Two ropes move the shoulder of a manipulator arm, one up and one down. Needed: the part that turns their pull into torque. Datum: its end face next to the arm.

- Torque: 11.5 N m either way. Keep the rope's pull under 550 N.
- Ropes: 2 mm stainless, with centre planes 2.2 and 5.2 mm from the datum. Each ends in a swaged nipple that needs a 5 mm hole. They must not bend round less than 14 rope diameters.
- Shaft: 12 mm square.
- A fixed 6 mm pin, 30.5 mm from the axis and 120° up from the arm's level direction, begins 6.7 mm from the datum. It must stop the arm 60° below and 25° above level.
- Room: 72 mm across and 18.7 mm along the shaft, but the fixed pin stands in a 14 mm boss that begins 11.7 mm from the datum.

Yearly number: 160.

A root of 42.5 mm puts the rope's middle at 22.3 mm, so 11.5 N m takes 11.5/0.0223 = 516 N. It is also 21 rope diameters, well above the 14 asked for.

The drum is turned from 7075-T6 and hard anodised against wear by the ropes. Two grooves, 2.2 mm wide, keep the ropes apart. Each rope's nipple sits in a 5 mm hole 16.5 mm from the axis. A plain radial hole from the groove to the nipple would miss the 14 diameters: the rope would turn 90° over a sharp edge. It wouldn't flex there as the drum turns, but the edge could cut its wires. Rounding it to 1 mm would still bend the rope round a single diameter. So the groove's floor curves in to the nipple's hole on a 14 mm radius, which is 28 mm across or 14 rope diameters, and takes some 65° of the groove. It does so from both sides, because the same drum serves at both ends of the ropes, and they come from opposite sides there. At every angle of the arm the ropes still leave the drum at its full radius, so the pull stays at 516 N. The curves are milled before the drum is anodised.

The end stop is part of the drum. A 68 mm disc, 4 mm thick, has a notch 85° long in which the fixed pin travels. The full torque on the pin is 11.5/0.0305 = 377 N, or 16 MPa on the notch's end.

A broached 12 mm square drives without a key. The hub makes the drum 17.7 mm long, and an M4 thread in its side takes a set screw that keeps the drum in place.

The part in CadQuery (millimetres):

```python
"""Shoulder drum."""

import math
import cadquery as cq

SQUARE = 12
DRUM_ROOT = 42.5
DRUM_GROOVES = (2.2, 5.2)
ROPE = 2
ROPE_BEND = 14  # the least radius under a rope: 14 rope diameters across
NIPPLE_R = 16.5
DRUM_DISC = 68
DRUM_FACE = 10.7
DRUM_LONG = 17.7
STOP_R = 30.5
STOP_ANGLE = 120
STOP_D = 6
RANGES = {"roll": (-45, 45), "shoulder": (-60, 25), "elbow": (-50, 50), "azimuth": (-170, 170), "elevation": (-60, 120), "twist": (-160, 160)}


def polar(r, angle, about=(0, 0)):
    return about[0] + r * math.cos(math.radians(angle)), about[1] + r * math.sin(math.radians(angle))


def groove_floor(sketch, anchor):
    """Round, but from both sides it curves in to the nipple's hole, which lies at the anchor's angle."""
    inward = DRUM_ROOT / 2 - ROPE_BEND
    turn = math.acos((inward ** 2 + NIPPLE_R ** 2 - (ROPE_BEND + ROPE / 2) ** 2) / (2 * inward * NIPPLE_R))
    turn, meet = math.degrees(turn), math.degrees(math.asin(inward * math.sin(turn) / ROPE_BEND))
    before, after = polar(inward, anchor - turn), polar(inward, anchor + turn)
    start = polar(DRUM_ROOT / 2, anchor + turn)
    return (
        sketch.moveTo(*start)
        .threePointArc(polar(DRUM_ROOT / 2, anchor + 180), polar(DRUM_ROOT / 2, anchor - turn))
        .threePointArc(polar(ROPE_BEND, anchor + (meet - turn) / 2, before), polar(ROPE_BEND, anchor + meet, before))
        .threePointArc(polar(ROPE_BEND, anchor + (turn - meet) / 2, after), start)
        .close()
    )


def make_drum(stop_from, stop_to):
    """Anchors two opposed ropes; the notch in its disc ends the joint's range."""
    rim, disc = DRUM_ROOT / 2 + 2.75, DRUM_DISC / 2
    drum = (
        cq.Workplane("XZ")
        .polyline([
            (0, 0), (rim - 0.3, 0), (rim, 0.3), (rim, DRUM_FACE - 4),
            (disc, DRUM_FACE - 4), (disc, DRUM_FACE - 0.3), (disc - 0.3, DRUM_FACE),
            (11, DRUM_FACE), (11, DRUM_LONG - 0.5), (10.5, DRUM_LONG), (0, DRUM_LONG),
        ])
        .close()
        .revolve(360, (0, 0), (0, 1))
    )
    drum = drum.cut(cq.Workplane("XY").rect(SQUARE, SQUARE).extrude(DRUM_LONG))

    width = STOP_D + 0.1
    inner, outer = STOP_R - width / 2, STOP_R + 4 + width / 2
    middle = (stop_from + stop_to) / 2
    notch = (
        cq.Workplane("XY", origin=(0, 0, DRUM_FACE - 4))
        .moveTo(*polar(inner, stop_from))
        .threePointArc(polar(inner, middle), polar(inner, stop_to))
        .lineTo(*polar(outer, stop_to))
        .threePointArc(polar(outer, middle), polar(outer, stop_from))
        .close()
        .extrude(4)
    )
    ends = (
        cq.Workplane("XY", origin=(0, 0, DRUM_FACE - 4))
        .polarArray(STOP_R + 2, stop_from, stop_to - stop_from, 2)
        .slot2D(4 + width, width)
        .extrude(4)
    )
    drum = drum.cut(notch.union(ends))

    drum = drum.cut(cq.Workplane("YZ", origin=(11, 0, DRUM_LONG - 3.5)).circle(4 / 2).extrude(-6))
    nipples = cq.Workplane("XY").pushPoints([(-NIPPLE_R, 0), (NIPPLE_R, 0)]).circle(5 / 2).extrude(DRUM_FACE)
    drum = drum.cut(nipples)  # for the ropes' nipples
    for anchor, z in zip((180, 0), DRUM_GROOVES):
        sketch = cq.Workplane("XY", origin=(0, 0, z - 1.1)).circle(rim + 1)
        drum = drum.cut(groove_floor(sketch, anchor).extrude(2.2))
    return drum


result = make_drum(*(STOP_ANGLE - a for a in RANGES["shoulder"][::-1]))
```
